A moulded drone propeller needs a metal thread at its centre, so that the pilot can spin it on and off by hand. Measured from the seat, an 8 mm collar on the motor shaft, the stud has a plain neck of 5.35 mm diameter up to 1.5 mm and then a right-hand M6 × 1 thread up to 10.5 mm. The plastic hub is moulded round the nut; it is 10.6 mm high and 13 mm across at the top. The nut passes 0.15 N m and 10 N of lift between hub and shaft. Pilots must be able to tell it from its left-hand twin, and rain or dirt shouldn't enter from above. Make 60,000 a year.

Plastic threads would wear with every change of propeller, so this one is in metal. Aluminium 6061-T6 is light, turns quickly from bar, and can be left silver here and coloured black on the left-hand twin.

The 9 mm shank is wider than the collar, so metal seats on metal. Its knurl takes the torque, 33 N at the surface. A waist of 8 mm between 4 and 6.5 mm takes the lift, at under 1 MPa on the plastic.

The stud's neck is thicker than the 5 mm bore of the nut's thread and would jam in it. A 6.2 mm mouth, 3 mm deep, clears it. About 7 mm of thread still engages.

The hole is blind, and a dome of 6.3 mm radius closes it with 1.4 mm of metal over the drill point. The dome covers the hub's top almost to its edge.

The model, in CadQuery:

```python
"""Hub nut RH. Domed nut that is moulded into the hub, in one shape for both hands."""

import math
import cadquery as cq

LEAD_IN = 0.3
STUD_D = 6
STUD_PITCH = 1
HUB_H = 10.6
NUT_D, NUT_WAIST_D, NUT_WAIST = 9, 8, (4, 6.5)  # the shank in the hub
DOME_R = 6.3
NUT_MOUTH_D, NUT_MOUTH_L = 6.2, 3  # clears the neck of the stud
NUT_THREAD_L, NUT_HOLE_L = 12, 14
DRILL_POINT = 118
TAP_DRILL_D = STUD_D - STUD_PITCH


def turned(profile):
    """A round piece from its half section, as (radius, z) points, in the XZ plane."""
    return cq.Workplane("XZ").polyline(profile).close().revolve(360, (0, 0), (0, 1))


def nut_shank():
    r, waist = NUT_D / 2, NUT_WAIST_D / 2
    return [(0, 0), (r, 0), (r, NUT_WAIST[0]), (waist, NUT_WAIST[0]), (waist, NUT_WAIST[1]), (r, NUT_WAIST[1]), (r, HUB_H)]


def point_length(d):
    return d / 2 / math.tan(math.radians(DRILL_POINT / 2))


# The shank's knurl carries the torque and its waist the thrust; the knurl is drawn plain
mouth, thread, drill = NUT_MOUTH_D / 2, STUD_D / 2, TAP_DRILL_D / 2
dome_mid = DOME_R * math.sqrt(0.5)
nut = (
    cq.Workplane("XZ")
    .polyline([*nut_shank(), (DOME_R, HUB_H)])
    .threePointArc((dome_mid, HUB_H + dome_mid), (0, HUB_H + DOME_R))
    .close()
    .revolve(360, (0, 0), (0, 1))
)
bore = turned([(0, 0), (mouth + LEAD_IN, 0), (mouth, LEAD_IN), (mouth, NUT_MOUTH_L), (thread, NUT_MOUTH_L + point_length(NUT_MOUTH_D - STUD_D)), (thread, NUT_THREAD_L),
               (drill, NUT_THREAD_L), (drill, NUT_HOLE_L), (0, NUT_HOLE_L + point_length(TAP_DRILL_D))])

result = nut.cut(bore)
```
